- It cuts weeds just under the surface between crop rows 350 mm apart, and must leave at least 100 mm untouched along each row.
- It is carried by a spring tine, 32 mm wide and 12 mm thick, whose foot leans back at 45° to the ground.
- Datum: the line where the tine's front face, carried on downward, meets the share's underside. The tine starts 16 mm up from it.
- Two M8 screws go through the tine, 32 and 58 mm up from the datum.
- The blade should run pitched 5°, point down.
- A stone can hit the point with 1,500 N, rearward.
- Abrasive soil. It is changed in the field. 100 a year.

Soil wears the edge all day, so the share is 450 HB wear steel, 4 mm thick. It is one piece: a V blade with its stem folded up, so no weld softens the steel.

The blade is 220 mm wide and leaves 130 mm per row. Its edges sweep back at 38° from the line of travel, so roots slide along them and are sliced. Each edge is ground to a 20° bevel from above, which keeps the cutting line at the underside.

The stem rises 40° from the blade. With 5° of pitch it lies flat on the 45° tine. Hard plate cracks in tight folds, so the inside radius is 16 mm, four times the thickness. The stem is as wide as the tine, with 9 mm holes for the two screws.

A stone's 1,500 N at the point acts 23 mm below the tine's end: 34 N m, or 400 MPa in the stem, well below this steel's yield.

The model, in FreeCAD:

```python
"""Duckfoot share. The origin is the blade's point, y runs rearward, and the blade's underside lies level on z = 0, without its pitch.
The brief's datum is the line y = 130, z = 0."""

import math
import FreeCAD as App
import Part
from FreeCAD import Vector

BOTH = (1, -1)


def symmetric(half):
    """An outline from its half at +x."""
    return [*half, *((-x, y) for x, y in reversed(half))]


SHARE = [(110, 140), (90, 160), (16, 115), (16, 130)]
SHARE_T = 4
SHARE_BEVEL = 20
SHARE_FOLD = 40
SHARE_STEM = App.Placement(Vector(0, SHARE[-1][1], 0), App.Rotation(Vector(1, 0, 0), SHARE_FOLD))  # its underside, with y up the stem
SHARE_STEM_LENGTH = 74
SHARE_SCREWS = [(0, 32), (0, 58)]


def share_blank():
    half_width, fold_y = SHARE[-1]
    radius = 4 * SHARE_T  # inside the bend
    outer = radius + SHARE_T
    half_angle = math.radians(SHARE_FOLD / 2)
    setback = outer * math.tan(half_angle)
    bend_y = fold_y - setback

    # the flat blade, up to the start of the bend
    outline = [(0, 0), *symmetric([*SHARE[:-1], (half_width, bend_y)])]
    points = [Vector(x, y, 0) for x, y in outline]
    blade = Part.Face(Part.makePolygon(points + points[:1])).extrude(Vector(0, 0, SHARE_T))

    # the bend and the stem, from their side profile
    def on_stem(y, z):
        return SHARE_STEM.multVec(Vector(-half_width, y, z))

    def mid_bend(r):
        return Vector(-half_width, bend_y + r * math.sin(half_angle), outer - r * math.cos(half_angle))

    low, high = Vector(-half_width, bend_y, 0), Vector(-half_width, bend_y, SHARE_T)
    low_end, high_end = on_stem(setback, 0), on_stem(setback, SHARE_T)
    low_tip, high_tip = on_stem(SHARE_STEM_LENGTH, 0), on_stem(SHARE_STEM_LENGTH, SHARE_T)
    profile = Part.Wire([
        Part.Arc(low, mid_bend(outer), low_end).toShape(),
        Part.makeLine(low_end, low_tip),
        Part.makeLine(low_tip, high_tip),
        Part.makeLine(high_tip, high_end),
        Part.Arc(high_end, mid_bend(radius), high).toShape(),
        Part.makeLine(high, low),
    ])
    stem = Part.Face(profile).extrude(Vector(2 * half_width, 0, 0))

    blank = blade.fuse(stem).removeSplitter()
    normal = SHARE_STEM.Rotation.multVec(Vector(0, 0, 1))
    for x, y in SHARE_SCREWS:
        start = SHARE_STEM.multVec(Vector(x, y, -1))
        blank = blank.cut(Part.makeCylinder(9 / 2, SHARE_T + 2, start, normal))
    return blank


def make_duckfoot_share():
    share, run = share_blank(), SHARE_T / math.tan(math.radians(SHARE_BEVEL))
    for s in BOTH:  # the two cutting edges
        edge = Vector(s * SHARE[0][0], SHARE[0][1], 0)
        inward = Vector(-s * edge.y, s * edge.x, 0).normalize()
        start = edge * -1
        top = start + Vector(0, 0, SHARE_T)
        triangle = Part.makePolygon([start, top + inward * run, top, start])
        share = share.cut(Part.Face(triangle).extrude(edge * 3))
    return share.removeSplitter()


result = make_duckfoot_share()
Part.show(result)
```
